At the end of each drone arm a small housing holds the navigation light and closes the bay of the speed controller. It sits on a flat metal face, 33 mm wide, that reaches from 16.5 mm below the arm's axis to 20 mm above; the motor's base overhangs at that upper level. The bay opens in this face, 28 mm wide, from 11 mm below the axis to 12.5 mm above, and a 7 mm slot for the motor's leads runs from it to the top edge. From the axis, M2.5 threads lie at (±10, 15.7) and (0, -13.7). Inside goes a lamp board of 25 x 18 x 1 mm with holes at (±9, 2.5), fed by a 5 x 4 mm plug from the bay. A clear lens plate 1.5 mm thick closes the outer side. On two of the four arms an antenna hangs below, held by screws from behind at (±5.5, -21), with its 1.4 mm coaxial lead coming up through the housing. The other two arms are mounted upside down, with the motor below. Sun, drizzle and vibration are normal. Yearly quantity: 1,200.

ASA suits a part that stands in the sun, and moulding forms its seven bosses and posts at once. One shape serves all four arms; where no antenna hangs, plugs and screws close the holes.

It is a tray 33 mm wide, 45.7 mm high and 11 mm deep, with 1.5 mm walls and a 2 mm floor on the metal face. The top stops 0.4 to 0.5 mm below the motor's base. The lower end reaches 26 mm below the axis to give the antenna's screws a footing.

Three posts of 5.8 mm run from floor to lens, so the long M2.5 screws clamp lens, housing and arm through solid plastic instead of bending the walls. Bosses hold the board 5.5 mm from the metal face. A 13 mm hole in the floor passes the lamp's plug and the coaxial lead.

The rim is recessed 1.5 mm, so the lens lies flush. The walls and posts taper along the one direction of draw; only the 4 mm hole for the antenna's lead runs crosswise, and it is drilled afterwards.

CAD program (CadQuery, mm):

```python
"""Tip housing."""

import math
import cadquery as cq

CLEAR = {2.5: 2.9, 3: 3.4, 4: 4.5}
MOUNT_R = 16.5
MOUNT_TOP = 20
TIP_SCREWS = [(10, 15.7), (-10, 15.7), (0, -13.7)]
TIP_POST = 5.8
TIP_L, TIP_WALL, TIP_RIM, TIP_FLOOR, TIP_BOTTOM, TIP_FOOT, LENS_T = 11, 1.5, 1, 2, -26, 12.5, 1.5
STUB_SCREWS, STUB_BOSS = [(5.5, -21), (-5.5, -21)], 7
TIP_WAY_Y, TIP_WAY_D = -4, 13  # passes the lamp's plug and the coaxial lead
LIGHT_SCREWS = [(9, 0), (-9, 0)]
LIGHT_Y = 2.5
LIGHT_Z = 5.5
SMALL_PILOT = 1.7
COAX_D = 4
COAX_Z = 6
DRAFT = 1


def symmetric(half):
    """A whole outline from its right half, given from the bottom up."""
    return [*half, *((-p[0], *p[1:]) for p in reversed(half))]


def outline(points):
    """A face through (x, y, corner radius), given counterclockwise."""
    corners = [cq.Vector(x, y, 0) for x, y, r in points]
    arcs = []
    for k, corner in enumerate(corners):
        r = points[k][2]
        back = (corners[k - 1] - corner).normalized()
        on = (corners[(k + 1) % len(corners)] - corner).normalized()
        half = back.getAngle(on) / 2
        start = corner + back * (r / math.tan(half))
        middle = corner + (back + on).normalized() * (r / math.sin(half) - r)
        end = corner + on * (r / math.tan(half))
        arcs.append((start, middle, end))
    edges = []
    for k, arc in enumerate(arcs):
        edges.append(cq.Edge.makeThreePointArc(*arc))
        edges.append(cq.Edge.makeLine(arc[2], arcs[(k + 1) % len(arcs)][0]))
    return cq.Face.makeFromWires(cq.Wire.assembleEdges(edges))


def prism(face, z0, z1, taper=0):
    """Extrudes a face from z0 to z1; taper makes it narrower toward z1."""
    solid = cq.Workplane(obj=cq.Solid.extrudeLinear(face, cq.Vector(0, 0, abs(z1 - z0)), taper))
    if z1 < z0:
        solid = solid.mirror("XY")
    return solid.translate((0, 0, z0))


def rod(points, z0, z1, d, draft):
    """Round bosses or holes from z0 to z1; draft makes them narrower toward their far end."""
    length = abs(z1 - z0)
    cone = cq.Solid.makeCone(
        d / 2,
        d / 2 - length * math.tan(math.radians(draft)),
        length,
        cq.Vector(0, 0, z0),
        cq.Vector(0, 0, 1 if z1 > z0 else -1),
    )
    return cq.Workplane("XY").pushPoints(points).eachpoint(lambda loc: cone.moved(loc))


def shifted(points, y, x=0):
    return [(px + x, py + y) for px, py in points]


def tip_plan(inset):
    return outline(symmetric([
        (TIP_FOOT - inset, TIP_BOTTOM + inset, 6 - inset),
        (MOUNT_R - inset, -6, 20),
        (MOUNT_R - inset, MOUNT_TOP - 0.3 - inset, 3.5 - inset),
    ]))


def tip_skin():
    return prism(tip_plan(0), TIP_L, 0, taper=DRAFT)


def tip_room():
    room = prism(tip_plan(TIP_WALL), TIP_L - LENS_T, TIP_FLOOR, taper=DRAFT / 2)
    room = room.faces("<Z").edges().fillet(TIP_WALL / 2)
    room = room.union(prism(tip_plan(TIP_RIM), TIP_L - LENS_T, TIP_L))
    for points, top in ((STUB_SCREWS, STUB_BOSS), (shifted(LIGHT_SCREWS, LIGHT_Y), LIGHT_Z)):
        room = room.cut(rod(points, TIP_FLOOR, top, 4.4, DRAFT))
        room = room.union(rod(points, top, 0, SMALL_PILOT + 0.05, DRAFT / 2))
    room = room.cut(rod(TIP_SCREWS, TIP_FLOOR, TIP_L - LENS_T, TIP_POST, DRAFT))
    room = room.union(rod(TIP_SCREWS, 0, TIP_L - LENS_T, CLEAR[2.5], -0.6 * DRAFT))
    return room.union(
        cq.Workplane("XY").center(0, TIP_WAY_Y).circle(TIP_WAY_D / 2).extrude(TIP_FLOOR)
    )


coax = cq.Workplane("XZ", origin=(0, TIP_BOTTOM - 1, COAX_Z)).circle(COAX_D / 2).extrude(-4)
housing = tip_skin().cut(tip_room()).cut(coax)

result = housing
```
